A helium supply pipe has to end in a bought self-sealing coupling, and this piece goes between them. The pipe is stainless, 12.7 mm outside with 1.2 mm of wall. The joint to it is permanent and made in the furnace.

The coupling has an M18 x 1.5 female thread, 14 mm deep from its 24 mm collar. At the bottom of that thread an O-ring seals on the end of our piece, between 9.3 and 13.7 mm diameter. Pipe, thread and seal share one axis.

Fitters tighten the coupling with a spanner, and that torque must not reach the pipe. Helium is at 21 bar, 27 at the relief setting. Keep the gas way at least 7 mm, and the piece shorter than 30 mm. 400 a year.

The torque is the main thing: something has to hold the piece while the coupling is tightened. I turn it from hexagon bar, 24 mm across flats, and leave 7 mm of the hexagon for a second spanner. It matches the coupling's collar, which seats against it. The bar is 304, like the pipe, so the two braze without trouble.

The pipe enters a socket of 12.8 mm, 6 mm deep. The 0.1 mm of play is a proper gap for brazing, and the floor sets the depth.

On the other side a 14 mm nose carries the M18 x 1.5 thread. Its first 3 mm are relieved to 15.6 mm, so the thread can run out and the collar sit flat. The end is flat from the 8 mm bore out to 16 mm, which covers the O-ring's track. At the relief the wall is still 3.8 mm, far more than 27 bar needs. Overall length is 21 mm.

CAD program (FreeCAD, mm):

```python
"""Supply adapter."""

import math

import FreeCAD as App
import Part
from FreeCAD import Vector

RELIEF_W, RELIEF_DEPTH = 3, 1.2  # behind turned threads
SLIP = 0.1
COLLAR_D = 24
COLLAR_L = 7
NIPPLE_M, NIPPLE_L, GAS_D = 18, 14, 8
PIPE_D = 12.7
PIPE_SOCKET = 6


def disc(d, z0, z1):
    return Part.makeCylinder(d / 2, z1 - z0, Vector(0, 0, z0))


def nipple(body, z):
    """The M18 x 1.5 end that takes a coupling half."""
    relief = disc(NIPPLE_M - 2 * RELIEF_DEPTH, z, z + RELIEF_W)
    thread = disc(NIPPLE_M, z + RELIEF_W, z + NIPPLE_L)
    rim = [e for e in thread.Edges if abs(e.CenterOfMass.z - (z + NIPPLE_L)) < 1e-4]
    thread = thread.makeChamfer(1, rim)
    return body.multiFuse([relief, thread]).cut(disc(GAS_D, 0, z + NIPPLE_L))


corner_r = COLLAR_D / 2 / math.cos(math.pi / 6)
corners = [Vector(corner_r * math.cos(i * math.pi / 3), corner_r * math.sin(i * math.pi / 3), 0)
           for i in range(6)]
collar = Part.Face(Part.makePolygon(corners + corners[:1])).extrude(Vector(0, 0, COLLAR_L))

adapter = nipple(collar, COLLAR_L)
adapter = adapter.cut(disc(PIPE_D + SLIP, 0, PIPE_SOCKET)).removeSplitter()

result = adapter
Part.show(result)
```
